Four cables run through the hollow shaft of a reducer in a robot's forearm. The shaft spins at up to 3,800 rpm, while the cables turn only slowly with the forearm. Something must keep them off the spinning wall.

Depths are from the reducer's output face, on its axis:

- Output, which turns with the forearm: a recess 29 mm across, 2 deep. The forearm's wall closes it, leaving a 19 mm hole.
- Spinning bore: 19 mm, from 3 to 55.5 deep.
- Spinning pulley behind it: the same 19 mm bore, on to 60.5 deep. Its screw heads reach 63.5.
- A fixed bracket stands at 65.
- Cables: two of 4 mm and two of 3 mm. They are threaded through one at a time, with 9 mm plugs on.
- No access once the forearm is on. 600 a year.

The tube has to stand still against the cables, so it belongs to the output, not to the shaft. A flange 28.9 across and 1.9 thick, within 0.05, drops into the output's recess, and the forearm shuts it in. It needs no screws or glue. A flange just as thick as the recess is deep has no room for tolerance: one turned a few hundredths over size holds the forearm off the output's face, and as the acetal creeps the screws there lose their grip. The thinner flange leaves the tube 0.05 to 0.15 mm of end play, which it can spare.

The body is 17 mm outside, 1 mm clear of the spinning bore all round, and 14 inside. A 9 mm plug still passes the other three cables there. It is 64 long, so that its end stands at least 0.5 mm past the pulley's screw heads and, with all the end play taken up, 0.85 mm short of the bracket. The play also lets that end swing sideways by up to 0.4 mm, which keeps it 0.6 mm off the spinning bore.

I turn it from acetal rod. Acetal is slippery and kind to cable jackets, and if the tube ever brushes the shaft it does little harm. The mouth toward the forearm has a 1 mm chamfer and the other end 0.5, so that no sharp edge meets the cables.

CAD program (CadQuery, mm):

```python
"""Forearm tube. The reducer's output face lies at z = 20; depths run down from there."""

import cadquery as cq


class Gear:
    """A closed strain wave unit. Its flange stands on z = 0, the output looks up, the input down."""

    def __init__(self, depth, height, shaft, bore, tail):
        self.depth = depth
        self.height = height
        self.shaft = shaft
        self.bore = bore
        self.tail = tail


GEAR_17 = Gear(depth=28.5, height=20, shaft=24, bore=19, tail=7)
TUBE_FLANGE = 1.9  # within 0.05; the output's recess is 2 deep, and the forearm must seat on the output


def turned(profile):
    """A half section of (diameter, height), revolved about z."""
    return (
        cq.Workplane("XZ")
        .polyline([(d / 2, z) for d, z in profile])
        .close()
        .revolve(360, (0, 0, 0), (0, 1, 0))
    )


def tube_section(gear, past):
    """Lines a gear's spinning bore; its flange is shut in between the output and the link."""
    d, top, low = gear.bore - 2, gear.height, -gear.depth - gear.tail - past
    return [
        (d - 3, low + 0.5),
        (d - 2, low),
        (d, low),
        (d, top - TUBE_FLANGE),
        (gear.shaft + 4.9, top - TUBE_FLANGE),
        (gear.shaft + 4.9, top),
        (d - 1, top),
        (d - 3, top - 1),
    ]


JT4_TUBE = tube_section(GEAR_17, 8.5)

result = turned(JT4_TUBE)
```
